Beside each hinge of a cage's folding deck there is a gap with a torsion spring in it. This part keeps the deck centred and stops the spring's coils from dropping out of line.

- It sits on a 10 mm steel rod, between a fixed bracket and the deck's rail, whose faces are 36 mm apart.
- The spring surrounds it. At its tightest the coil is 35.5 mm in inside diameter and 32 mm long.
- The deck turns through 93° and is pushed sideways by hand now and then. The spring's legs are held only at their ends, 55 and 48 mm from the rod's axis. With the deck down it gives 3.4 N m, and its coils press on one side of the part with up to 95 N; there is no other load.
- It must turn freely without grease, in the wet, from -30 to +80 °C.
- Two for each cage, 6,000 a year.

Running dry on a plated rod in the wet calls for plastic, so the piece is moulded in PA6. A solid bush of this size would sink and cool slowly. Instead, an outer ring and an inner boss, each with a 2.5 mm wall, are joined by six ribs of 2 mm.

The outside is 32 mm in diameter, which leaves 1.75 mm all round inside the tightest coil: close enough to guide it, and too far to bind. The spring pushes its coils against one side, and 3.5 mm then stay free opposite. Even if only the middle 5 mm of the bore carries those 95 N, the pressure on the rod is 95 / (10 × 5) = 1.9 MPa, which is little for PA6 that turns so slowly. The bore is 10.5 mm at its narrowest. A length of 35 mm leaves 1 mm of play in the gap.

The mould parts at mid length, with 1° of draft to each end. The taper is then short, and the outside loses only 0.6 mm in diameter. Both ends are alike, so it can't be fitted the wrong way round.

The part in CadQuery (millimetres):

```python
"""Spacer. Centres the deck on its rod, and is the arbor of a spring."""

import cadquery as cq

rod_hole = 10.5
spacer_d, spacer_l, spacer_wall, spacer_rib, spacer_ribs, spacer_draft = 32, 35, 2.5, 2, 6, 1

# the openings between the ribs
section = (
    cq.Sketch()
    .circle(spacer_d / 2 - spacer_wall)
    .circle(rod_hole / 2 + spacer_wall, mode="s")
    .parray((spacer_d + rod_hole) / 4, 0, 360, spacer_ribs)
    .rect((spacer_d - rod_hole) / 2 - spacer_wall, spacer_rib, mode="s")
    .reset()
    .vertices()
    .fillet(spacer_rib / 2)
)
openings = cq.Workplane("XY").placeSketch(section).extrude(spacer_l / 2, taper=-spacer_draft)
bore = cq.Workplane("XY").circle(rod_hole / 2).extrude(spacer_l / 2, taper=-spacer_draft)

spacer = (
    cq.Workplane("XY")
    .circle(spacer_d / 2)
    .extrude(spacer_l / 2, taper=spacer_draft)
    .cut(bore)
    .cut(openings)
    .mirror("XY", union=True)
)

result = spacer
```
